A white cabinet on a transport robot needs its right-hand wall, the one with service access. The wall carries no load; a tube frame inside does that.

Heights are from the platform, lengths from the cabinet's middle. The wall hangs 2 mm clear of the platform and ends at 508 mm, flush with the roof. Its outer face is 300 mm from the centre line up to 78 mm, and slopes in to 230 mm at a height of 170 mm. Corner strips are welded to its ends, at ±317 mm by the foot and ±356 mm by the roof.

The access is closed by a flat cover, 440 x 260 mm, centred at a height of 335 mm. Six M4 screws hold it, at 0 and ±210 mm along and at 215 and 455 mm up. Behind the wall, the frame's rails leave the heights from 95 to 445 mm free, and its posts the lengths within ±185 mm. Coolant splashes; paint follows. 200 a year.

Since the tube frame bears the load, this wall only has to keep its shape and weld cleanly to its neighbours. Sheet DC01 of 1.5 mm does both, and takes paint.

The blank is laser cut with its opening, its holes and its shaped ends, then bent twice by about 37° to make the shoulder. Both bends have a 35 mm inside radius.

The opening is 400 x 220 mm with 15 mm corners. The cover then laps it by 20 mm on every side, which sheds splashes and leaves room for the screws. Its upper edge lies at 445 mm, level with the underside of the frame's top rail, so no part of its height is blocked. The posts stand behind its last 15 mm at each end, which leaves 370 mm of its length to reach through.

Sheet of 1.5 mm gives an M4 screw only two threads. So the six holes are 5.4 mm, for clinch nuts pressed in from behind, and the cover can come off often without wearing the wall.

The model, in CadQuery:

```python
"""Cabinet door side, drawn in its place on the robot: z is measured from the floor, and the top of the platform, here called the deck, is at z = 320."""

import math
import cadquery as cq

SIDES = (-1, 1)  # left, right; or front, rear
CLINCH_HOLE = 5.4
DECK_L = 850
DECK_W = 600
DECK_R = 520
DECK_TOP = 320
CAB_T, CAB_TOP, CAB_W, CAB_SHOULDER, CAB_BEND, CAB_CORNER = 1.5, 828, 460, (398, 490), 35, 25
CAB_Z = DECK_TOP + 2  # the welded shell hangs clear of the deck
DOOR_L, DOOR_H, DOOR_Z, DOOR_LAP, DOOR_R = 400, 220, 655, 20, 15


def barrel(length, width, end_r, height):
    """Straight sides between two arcs."""
    x = length / 2 - end_r + math.sqrt(end_r**2 - width**2 / 4)
    return (
        cq.Workplane("XY")
        .moveTo(x, -width / 2)
        .threePointArc((length / 2, 0), (x, width / 2))
        .lineTo(-x, width / 2)
        .threePointArc((-length / 2, 0), (-x, -width / 2))
        .close()
        .extrude(height)
    )


def cabinet_side_line():
    """The right wall's inner face, (y, z), from the foot up."""
    wide, narrow, (low, high) = DECK_W / 2 - CAB_T, CAB_W / 2 - CAB_T, CAB_SHOULDER
    return [(wide, CAB_Z), (wide, low), (narrow, high), (narrow, CAB_TOP)]


def cabinet_body():
    """The room inside the walls."""
    line = cabinet_side_line()
    low, high = CAB_SHOULDER
    return (
        cq.Workplane("YZ")
        .polyline(line + [(-y, z) for y, z in line[::-1]])
        .close()
        .extrude(DECK_L, both=True)
        .edges("|X")
        .filter(lambda e: abs(e.Center().z - low) < 1)
        .fillet(CAB_BEND)
        .edges("|X")
        .filter(lambda e: abs(e.Center().z - high) < 1)
        .fillet(CAB_BEND + CAB_T)
        .intersect(barrel(DECK_L - 2 * CAB_T, DECK_W + 20, DECK_R - CAB_T, CAB_TOP + 10))
        .edges()
        .filter(lambda e: abs(e.Center().x) > DECK_L / 4 and CAB_Z + 1 < e.Center().z < CAB_TOP - 1)
        .fillet(CAB_CORNER - CAB_T)
    )


def door_screws():
    return [(i * (DOOR_L + DOOR_LAP) / 2, DOOR_Z + j * (DOOR_H + DOOR_LAP) / 2) for i in (-1, 0, 1) for j in SIDES]


# The inner faces of the right wall
faces = (
    cabinet_body()
    .faces()
    .filter(lambda f: f.Center().y > CAB_W / 4 and abs(f.Center().x) < DECK_L / 4)
    .vals()
)
walls = [face.thicken(CAB_T) for face in faces]
part = cq.Workplane(obj=walls[0].fuse(*walls[1:]).clean())

upright = cq.Workplane("XZ", origin=(0, CAB_W / 2, 0))
opening = upright.center(0, DOOR_Z).rect(DOOR_L, DOOR_H).extrude(CAB_T).edges("|Y").fillet(DOOR_R)
screws = upright.pushPoints(door_screws()).circle(CLINCH_HOLE / 2).extrude(CAB_T)

result = part.cut(opening).cut(screws)
```
